The top of a lamp's guard needs a point by which the lamp hangs from a 3 mm cord or small hook, with a pull of up to 30 N. The guard's crown is 1.2 mm steel with a flat 7 mm across and a slot of 2.25 × 4.25 mm in its middle; a shade turns underneath, its top 3.5 mm below the crown's outer face, and the whole may stand up to 15 mm above that face. It is never taken off, and 10,000 are needed each year.

A flat eye with a tang is the simplest thing that fills the slot and cannot turn. It is blanked from 2 mm S235, which is soft enough to rivet cold.

The head is 8 mm across with a 3.5 mm hole, so a 3 mm cord passes and a 2.25 mm web remains round it. The hole's centre is 5 mm above the crown. The foot is 7 mm wide and the tang 4 mm, which leaves a 1.5 mm shoulder on each side to stand on the flat.

The tang's end is spread by 0.6 mm all round into a head 0.6 mm thick inside the crown. Under 30 N the head shears over 12 mm × 0.6 mm, which is 4.2 MPa. It leaves 3.5 − 1.2 − 0.6 = 1.7 mm above the shade.

CAD program (CadQuery, mm):

```python
"""Eye."""

import cadquery as cq

STRAP_T = 1.2
EYE_D = 8
EYE_HOLE = 3.5
EYE_T = 2
EYE_FOOT = 7
EYE_H = 5
TANG_W = 4
TANG_HEAD = 0.6
TANG_SPREAD = 0.6


def eye_blank(tang):
    ring = cq.Workplane("YZ", origin=(0, 0, EYE_H))
    foot = cq.Workplane("XY").box(EYE_T, EYE_FOOT, EYE_H, centered=(True, True, False))
    shank = (
        cq.Workplane("XY")
        .workplane(offset=-tang)
        .box(EYE_T, TANG_W, tang, centered=(True, True, False))
    )
    return (
        ring.circle(EYE_D / 2)
        .extrude(EYE_T / 2, both=True)
        .union(foot)
        .union(shank)
        .cut(ring.circle(EYE_HOLE / 2).extrude(EYE_T, both=True))
    )


# the tang's end, riveted over
head = (
    cq.Workplane("XY")
    .workplane(offset=-STRAP_T)
    .rect(EYE_T + 2 * TANG_SPREAD, TANG_W + 2 * TANG_SPREAD)
    .extrude(-TANG_HEAD)
    .edges("|Z")
    .fillet(TANG_SPREAD)
)

result = eye_blank(STRAP_T).union(head)
```
